To read the voltage inside a terminal block, this pin carries measuring current from a flat bronze strip to a test lead with a 1.5 mm bare strand. Taking the socket's stop face as datum, the hole ahead is 2.5 mm in diameter and 12 mm deep, and the strip crosses it from 8.4 to 11.2 mm, its face 0.75 mm from the axis, to be bent aside with about 6 N. Behind the datum the pin is held in a plastic sleeve with a bore of 3.15 mm, 6 mm long, and must not pull out of it when unplugged. 100,000 a year will be fitted.

Free-cutting brass conducts well, solders easily and turns quickly from bar; nickel plating protects the contact surface.

The stem is 2.3 mm in diameter, 0.2 mm under the hole, and ends 11.8 mm ahead of the stop face, just short of the bottom. Its radius of 1.15 mm pushes the strip aside by 0.4 mm. A point tapering to 0.9 mm over 1.4 mm lifts the strip gradually.

The shank is 3.2 mm, 0.05 mm over the sleeve's bore, and has a small lead-in at its rear end. Its shoulder is flush with the stop face. A moulded bore can come out 0.05 mm wide, which leaves a smooth shank no press at all: the pin could then stay behind in the socket, live, when the sleeve is pulled. The shank therefore has a diamond knurl from the shoulder to the lead-in, 3.2 mm in its grooves and 3.35 mm over its crests, which are still 0.15 mm over such a bore. The plastic settles between its raised points and holds against the pull, where the ridges of a straight one would slide out along their own grooves. A solder cup of 1.8 mm, drilled 4 mm deep, takes the strand and leaves a 0.7 mm wall round it.

The model, in CadQuery:

```python
"""Test pin, along z with its point toward -z. The socket's stop face is at z = 13, the bottom of its hole at z = 1."""

import cadquery as cq
from math import radians, tan

PIN_D = 2.3
PLUG_SEAT = 13
PIN_TIP, POINT_D, POINT_L = 1.2, 0.9, 1.4
SHANK_D = 3.2
SHANK_L = 6
KNURL_D = 3.35  # over the crests; the grooves are at SHANK_D
CUP_D = 1.8
CUP_L = 4

pin = (
    cq.Workplane("XZ")
    .polyline([
        (0, PIN_TIP),
        (POINT_D / 2, PIN_TIP),
        (PIN_D / 2, PIN_TIP + POINT_L),
        (PIN_D / 2, PLUG_SEAT),
        (SHANK_D / 2, PLUG_SEAT),
        (SHANK_D / 2, PLUG_SEAT + SHANK_L - 0.3),
        (SHANK_D / 2 - 0.15, PLUG_SEAT + SHANK_L),
        (CUP_D / 2, PLUG_SEAT + SHANK_L),
        (CUP_D / 2, PLUG_SEAT + SHANK_L - CUP_L),
        (0, PLUG_SEAT + SHANK_L - CUP_L - CUP_D / 2 / tan(radians(59))),
    ])
    .close()
    .revolve(360, (0, 0, 0), (0, 1, 0))
)

# Diamond knurl: 13 rows of 12 blunt points, each row half a step round from the last.
# A point is a pyramid turned on its corner, rooted 0.05 inside the shank
point = cq.Solid.makeWedge(
    0.34, (KNURL_D - SHANK_D) / 2 + 0.05, 0.34, 0.11, 0.11, 0.23, 0.23,
    cq.Vector(-0.17, SHANK_D / 2 - 0.05, -0.17),
).rotate(cq.Vector(0, 0, 0), cq.Vector(0, 1, 0), 45)
knurl = []
for row in range(-6, 7):
    z = PLUG_SEAT + (SHANK_L - 0.3) / 2 + 0.42 * row
    for n in range(12):
        knurl.append(point.moved(cq.Location(cq.Vector(0, 0, z), cq.Vector(0, 0, 1), 30 * n + 15 * row + 7.5)))
pin = pin.union(cq.Compound.makeCompound(knurl), clean=False)

result = pin
```
